A toy robot's head has a grey trim plate over its crown, between the ears, and it covers an opening there. Take the head's centre as datum. The head is a rounded ellipsoid with half axes of 45.3 mm across, 34 mm up and 33 mm fore and aft.

The opening is 26.9 mm wide with 7.15 mm corners, starts 24.35 mm above the centre and runs right over the top from front to back. Inside, 19.5 mm above the centre, a 2.3 mm screw runs fore and aft through two bosses. Their faces stand 1.6 mm apart, evenly about the middle plane. Children will pick at the plate's edge and drop the toy on its head, and the plate must not come off. 200,000 a year.

The plate has to follow the head and resist fingernails. I mould it in ABS, 1.8 mm thick and 0.6 mm proud of the ellipsoid. Only at the top of its two sides, where the head already rises into the ears, does its edge lie about 0.5 mm below the head. It is 26.6 mm wide, which leaves 0.15 mm all round.

The screw that is already there holds it. A blade 9 mm wide hangs from the underside and is 1.6 mm thick at its 2.6 mm hole, so the two bosses clamp it as the head closes. The blade thickens toward its root for draft, and its lower corners are chamfered.

A blow from front or back would bend the blade at its root. A 1.2 mm gusset therefore runs fore and aft under the crown, 16 mm long at the top and tapering down the blade. The plate draws upward from the mould, and one slide forms the hole. Two low oval pads decorate the top.

CAD program (CadQuery, mm):

```python
"""Crown cap. z points up and -y forward; the head's centre lies at x = y = 0, z = 148.5."""

import math
import cadquery as cq

WALL = 1.8
RIB = 1.2
DRAFT, PIN_DRAFT = 1.0, 0.6
CLEAR = 2.6
HEAD_Z, HEAD_HALF, HEAD_HIGH, HEAD_FULL = 148.5, 45.3, 34, 2.25
HEAD_DEEP = 33
EAR_LINE = [(0, 182.5), (6, 182.3), (11, 181.9), (13.5, 182.7), (15, 185.4), (17, 188.4), (20.7, 190), (24.5, 188.8), (29, 185.3), (34, 179.6), (39, 170.7),
            (42.6, 162.6), (44, 158.5)]
CROWN_HALF, CROWN_LOW, CROWN_R, CROWN_PROUD = 13.3, 173, 7, 0.6
PADS, PAD_WIDE = [(-15.5, 6.5), (0, 15)], 12  # y and length of the oval pads on the crown cap
LUG = 1.6
CROWN_SCREW_Z = 168


def lug(wide, root, hole):
    """A drafted blade that hangs down along z from root; the shells' bosses clamp it round its hole."""
    thick = LUG + 2 * (root - hole) * math.tan(math.radians(PIN_DRAFT))
    long = root - hole + 3.4
    less = long * math.tan(math.radians(PIN_DRAFT))
    blade = (
        cq.Workplane("XY", origin=(0, 0, root))
        .rect(wide, thick)
        .workplane(offset=-long)
        .rect(wide - 2 * less, thick - 2 * less)
        .loft(ruled=True)
        .faces("<Z").edges("|Y").chamfer(1.5)
    )
    return blade.cut(cq.Workplane("XZ", origin=(0, 0, hole)).circle(CLEAR / 2).extrude(2, both=True))


def arch(half, high, full, count):
    """Half a section, from seam to seam, as (across, height) points. It leans in by the draft and runs one point past the seam."""
    lean, points = math.tan(math.radians(1.5 * DRAFT)), []
    for k in range(count + 1):
        c, s = math.cos(math.pi * k / count), math.sin(math.pi * k / count)
        r = (abs(c) ** full + abs(s) ** full) ** (-1 / full)
        points.append((c * r * (half - lean * high * s * r), high * s * r))
    past = points[1][1]
    return [(half + lean * past, -past), *points, (-half - lean * past, -past)]


def skin(grid, inset, along, up):
    """Half a body, lofted through the sections of grid and moved in by inset."""
    along, up, wires = cq.Vector(along), cq.Vector(up), []
    for i, row in enumerate(grid):
        low, high = grid[max(i - 1, 0)], grid[min(i + 1, len(grid) - 1)]
        normals = [(high[j] - low[j]).cross(row[min(j + 1, len(row) - 1)] - row[max(j - 1, 0)]).normalized() for j in range(len(row))]
        out = math.copysign(1, normals[len(row) // 2].dot(up))
        points = [p - n * (out * inset) for p, n in zip(row, normals)]
        if i in (0, len(grid) - 1):  # the ends stay flat
            level = sum(p.dot(along) for p in points) / len(points)
            points = [p + along * (level - p.dot(along)) for p in points]
        spline = cq.Edge.makeSpline(points, parameters=[float(k) for k in range(len(points))])
        wires.append(cq.Wire.assembleEdges([spline, cq.Edge.makeLine(points[-1], points[0])]))
    return cq.Workplane(obj=cq.Solid.makeLoft(wires))


def head_size(x):
    return (1 - (abs(x) / HEAD_HALF) ** HEAD_FULL) ** (1 / HEAD_FULL)


def head(inset=0.0):
    """The front half of the head."""
    line = cq.Edge.makeSpline([cq.Vector(x, 0, z) for x, z in EAR_LINE], tangents=[cq.Vector(1, 0, 0), cq.Vector(0.3, 0, -1)])
    stations = [line.positionAt(k / 28).x for k in range(29)]
    grid = []
    for x in [-x for x in stations[:0:-1]] + stations:
        high, deep = HEAD_HIGH * head_size(x), HEAD_DEEP * head_size(x)
        grid.append([cq.Vector(x, -h, HEAD_Z + z) for z, h in arch(high, deep, HEAD_FULL, 20)])
    front = cq.Workplane("XY", origin=(0, -30, HEAD_Z)).box(100, 60, 100)
    return skin(grid, inset, (1, 0, 0), (0, -1, 0)).intersect(front)


def crown_notch():
    wide, high, long = 2 * CROWN_HALF, 200 - CROWN_LOW, 30
    less = long * math.tan(math.radians(PIN_DRAFT))
    root = cq.Sketch().rect(wide, high).vertices().fillet(CROWN_R)
    tip = cq.Sketch().rect(wide - 2 * less, high - 2 * less).vertices().fillet(CROWN_R - less)
    return (
        cq.Workplane("XZ", origin=(0, 0, CROWN_LOW + high / 2))
        .placeSketch(root, tip.moved(cq.Location((0, 0, long))))
        .loft(ruled=True)
    )


cap = (
    head(-CROWN_PROUD)
    .intersect(crown_notch())
    .cut(head(WALL - CROWN_PROUD))
    .mirror("XZ", union=True)
)

pad_top = head(-CROWN_PROUD - 0.4).mirror("XZ", union=True)
pad_root = head(0).mirror("XZ", union=True)
for y, long in PADS:
    pad = (
        cq.Workplane("XY", origin=(0, y, CROWN_LOW))
        .ellipse(PAD_WIDE / 2, long / 2)
        .extrude(HEAD_HIGH)
        .intersect(pad_top)
        .cut(pad_root)
    )
    cap = cap.union(pad)

cap = cap.union(lug(9, HEAD_Z + HEAD_HIGH - 0.5, CROWN_SCREW_Z))

gusset_low, gusset_high = CROWN_LOW - 0.6, HEAD_Z + HEAD_HIGH - 1.2
gusset = (
    cq.Workplane("XY", origin=(0, 0, gusset_low))
    .rect(RIB, LUG + 0.6)
    .workplane(offset=gusset_high - gusset_low)
    .rect(RIB + 0.2, 16)
    .loft(ruled=True)
)
cap = cap.union(gusset)  # braces the lug

result = cap
```
